This cover closes the upper right side of a gallery robot against drips and dust, over electronics and cables that reach 170 mm from the centre plane, and it may not stand out past the wheel guard at 280 mm. With x outward from the centre plane, y rearward from midway between the axles and z from the floor, it lands on the roof at z 532, inward to about x 112, with M4 screws at x 122, y −70, 50 and 180, and squeezes a foam band let into the roof from x 131 to 137, with a 12 mm tab round each screw, and its lower edge at z 286 presses on a 3 mm foam strip on the chassis wall at x 178, where an outer panel keeps it in. Its front edge follows the nose from y −160 at the foot to −112 at the top, its rear edge runs from y 277 to 222, and 20 are needed a year.

The ends are shaped by the neighbours, but nothing asks the surface to curve lengthwise. I keep one section along the whole length, so the cover bends about one direction only. It can then be cut flat from 3 mm ABS, ends and holes included, draped hot over a simple form and painted. Sintering a piece 437 mm long would cost more, and a mould makes no sense for 20.

The section rises from the chassis wall, swells to about x 232, well inside the guard's 280, and turns in to the roof. Its bends have inside radii of 40 and 70 mm, which hot sheet follows without thinning. Only the roof fold is tight, at 5 mm.

The flange is about 30 mm wide. That puts the 4.5 mm screw holes 10 mm from its inner edge, and leaves room outside them for the foam band, whose tabs ring the screws. The lower edge needs no screws: it squeezes the foam strip to about 1.9 mm, and the panel holds it there.

CAD program (build123d, mm):

```python
"""Right shell. It is drawn as the left one and then mirrored, so outward is -X in the result."""

import math
from functools import cache
from build123d import *

TUB_SIDE_SPAN = (-160, 277)
WALL = 3
ROOF_Z = 532
SHELL_LINE = [(181, 286), (223, 335), (233, 378), (222, 417), (158, 478), (142, ROOF_Z + WALL / 2), (112, ROOF_Z + WALL / 2)]
SHELL_RADII = [40, 70, 40, 70, 5]
SHELL_ENDS = [(270, *TUB_SIDE_SPAN), (296, *TUB_SIDE_SPAN), (350, -156, 277), (400, -136, 277), (450, -114, 277), (480, -112, 268), (508, -112, 246), (526, -112, 222), (535, -112, 222)]
SHELL_SCREWS = [(122, y) for y in (-70, 50, 180)]
SHELL_STEP = 0.2
CLEAR = {3: 3.4, 4: 4.5, 5: 5.5, 6: 6.6}
Z = Vector(0, 0, 1)
SIDES = (1, -1)


def spaced(first, last, count):
    return [first + (last - first) * k / (count - 1) for k in range(count)]


def blend(rows, station):
    """The row at any station, on curves through the given rows that never overshoot them."""
    rates = [[(v - u) / (b[0] - a[0]) for u, v in zip(a, b)] for a, b in zip(rows, rows[1:])]
    slopes = [rates[0], *([2 * p * q / (p + q) if p * q > 0 else 0 for p, q in zip(a, b)] for a, b in zip(rates, rates[1:])), rates[-1]]
    k = max(0, min(len(rows) - 2, sum(row[0] <= station for row in rows) - 1))
    step = rows[k + 1][0] - rows[k][0]
    t = (station - rows[k][0]) / step
    return [(1 + 2 * t) * (1 - t) ** 2 * a + t * (1 - t) ** 2 * step * p + t * t * (3 - 2 * t) * b + t * t * (t - 1) * step * q
            for a, b, p, q in zip(rows[k], rows[k + 1], slopes[k], slopes[k + 1])][1:]


def rod(at, way, diameter, length):
    return Solid.make_cylinder(diameter / 2, length, Plane(origin=at, z_dir=way))


def prism(plane, corners, depth):
    return Solid.extrude(Face(Wire.make_polygon([plane.from_local_coords(c) for c in corners])), plane.z_dir * depth)


class Fold:
    """The section of a bent sheet, from the corners of its mid-line and the inside radii."""

    def __init__(self, corners, radii, thickness):
        self.thickness, self.runs, self.length = thickness, [], 0
        points = [complex(*c) for c in corners]
        ways = [(b - a) / abs(b - a) for a, b in zip(points, points[1:])]
        here = points[0]
        for corner, way, onward, radius in zip(points[1:], ways, ways[1:], radii):
            turn, radius = math.atan2((onward / way).imag, (onward / way).real), radius + thickness / 2
            back = radius * math.tan(abs(turn) / 2)
            self.extend(here, way, abs(corner - here) - back, 0)
            self.extend(corner - way * back, way, radius * abs(turn), math.copysign(1 / radius, turn))
            here = corner + onward * back
        self.extend(here, ways[-1], abs(points[-1] - here), 0)

    def extend(self, start, way, length, curvature):
        self.runs.append((self.length, length, start, way, curvature))
        self.length += length

    def at(self, distance, aside=0.0):
        """The point so far along the mid-line and so far to its left."""
        begin, _, start, way, curvature = next((r for r in reversed(self.runs) if r[0] <= distance), self.runs[0])
        turn = complex(math.cos(curvature * (distance - begin)), math.sin(curvature * (distance - begin)))
        point = start + (way * (turn - 1) / (1j * curvature) if curvature else way * (distance - begin)) + 1j * way * turn * aside
        return point.real, point.imag

    def strip(self, plane, depth, runs=slice(None), layer=None):
        """The section on `plane`, drawn out `depth` along its normal; or a layer between two distances to the left of its mid-line."""
        runs, edges, layer = self.runs[runs], [], layer or (self.thickness / 2, -self.thickness / 2)
        spot = lambda distance, aside: plane.from_local_coords(self.at(distance, aside))
        for begin, length, _, _, curvature in runs:
            for side in layer:
                a, m, b = (spot(begin + length * f, side) for f in (0, 0.5, 1))
                edges.append(Edge.make_three_point_arc(a, m, b) if curvature else Edge.make_line(a, b))
        edges += [Edge.make_line(*(spot(end, side) for side in layer)) for end in (runs[0][0], runs[-1][0] + runs[-1][1])]
        return Solid.extrude(Face(Wire.combine(edges)[0]), plane.z_dir * depth)

    def trim(self, distances, edge, far):
        """What is cut away from a section in XZ beyond y = edge(distance), square to the sheet."""
        corner = lambda s, aside, y: (self.at(s, aside)[0], y, self.at(s, aside)[1])
        return Solid.make_loft([Wire.make_polygon([corner(s, 5, edge(s)), corner(s, -5, edge(s)), corner(s, -5, far), corner(s, 5, far)]) for s in distances])

    def square_cut(self, distance, *corners):
        """The corners of a notch that ends square to the sheet, so far along it."""
        return [self.at(distance, -4), self.at(distance, 4), *corners]


def across_y(y):
    """The XZ plane at y; its normal points to -Y."""
    return Plane.XZ.offset(-y)


SHELL = Fold(SHELL_LINE, SHELL_RADII, WALL)


def shell_waste(end):
    """What is cut from the side shell's front (0) or rear (1) end."""
    crest, way = SHELL.runs[-2][0], SIDES[end]
    edge = SHELL.trim(spaced(-2, crest - 1, 60), lambda s: blend(SHELL_ENDS, SHELL.at(s)[1])[end], (-200, 310)[end])
    return [edge, prism(across_y(SHELL_ENDS[-1][1 + end] + way * SHELL_STEP), SHELL.square_cut(crest - 2, (100, 520), (100, 550), (160, 550)), way * 100)]


@cache
def make_left_shell():
    with BuildPart() as shell:
        add(SHELL.strip(across_y(290), 470))
        for waste in shell_waste(0) + shell_waste(1):
            add(waste, mode=Mode.SUBTRACT)
        add([rod((x, y, ROOF_Z - 1), Z, CLEAR[4], 6) for x, y in SHELL_SCREWS], mode=Mode.SUBTRACT)
    return shell.part


part = make_left_shell()

with BuildPart() as other:
    add(mirror(part, Plane.YZ, mode=Mode.PRIVATE))

result = other.part
```
